Two of these hold the forked arm of a welding clamp on its drive shaft, one at each leg, and must come off when the arm is changed; that makes 3,000 a year. The shaft ends in a 15 mm square standing on its edge, with its corners turned down to 20 mm across, its lower half already lying in a V in the 9.5 mm wide leg, whose top face runs through the shaft's axis but lies 0.8 mm lower on the heel side; M6 threads stand 15.5 mm either side of the axis, tightened to 9 N m. Together the pair passes up to 200 N m, amid weld spatter.

The cap must press the square into its V without play, so it carries the other half of the V: 90°, with a 1 mm radius at the bottom that the cutter leaves. On the heel side it spans the 0.8 mm gap, and tightening that screw bends the cap onto the square.

That bending sets the sizes. At 9 N m an M6 screw pulls about 7.5 kN. With ears 8.5 mm thick and a 1.5 mm radius at their root, the ear sees about 480 MPa before the corner's own peak, which I put near 1,000. So I mill it from 42CrMo4 and harden it to 45 HRC, where it yields at about 1,300; then it is blackened.

A boss 18 wide and 16 high leaves 5.8 mm of steel over the V. The cap is 42 long, so the screw heads sit on the ears along their whole length, and 9.5 wide like the leg, 0.5 less than the heads.

CAD program (CadQuery, mm):

```python
"""Clamp cap."""

import math
import cadquery as cq

CLEAR = {2.2: 2.4, 2.5: 2.9, 3: 3.4, 5: 5.5, 6: 6.6}
SQUARE = 15
LEG_W = 9.5
NOTCH, NOTCH_R = SQUARE / math.sqrt(2), 1  # the cutter leaves this radius in the V
CLAMP_L, CLAMP_EAR, CLAMP_BOSS, CLAMP_H = 42, 8.5, 18, 16
CLAMP_M, CLAMP_SCREW_X, CLAMP_ROOT_R = 6, 15.5, 1.5
LOW = (True, True, False)

# The V that takes half of the shaft's square.
notch = (
    cq.Workplane("XZ")
    .polyline([(-NOTCH, 0), (0, NOTCH), (NOTCH, 0)])
    .close()
    .extrude(LEG_W / 2, both=True)
    .edges("|Y")
    .edges(">Z")
    .fillet(NOTCH_R)
)

cap = (
    cq.Workplane("XY")
    .box(CLAMP_L, LEG_W, CLAMP_EAR, centered=LOW)
    .union(cq.Workplane("XY").box(CLAMP_BOSS, LEG_W, CLAMP_H, centered=LOW))
    .edges("|Y")
    .edges(">>Z[-2]")
    .edges("not (<X or >X)")
    .fillet(CLAMP_ROOT_R)
    .cut(notch)
    .copyWorkplane(cq.Workplane("XY", origin=(0, 0, CLAMP_EAR)))
    .rarray(2 * CLAMP_SCREW_X, 1, 2, 1)
    .hole(CLEAR[CLAMP_M])
)

result = cap
```
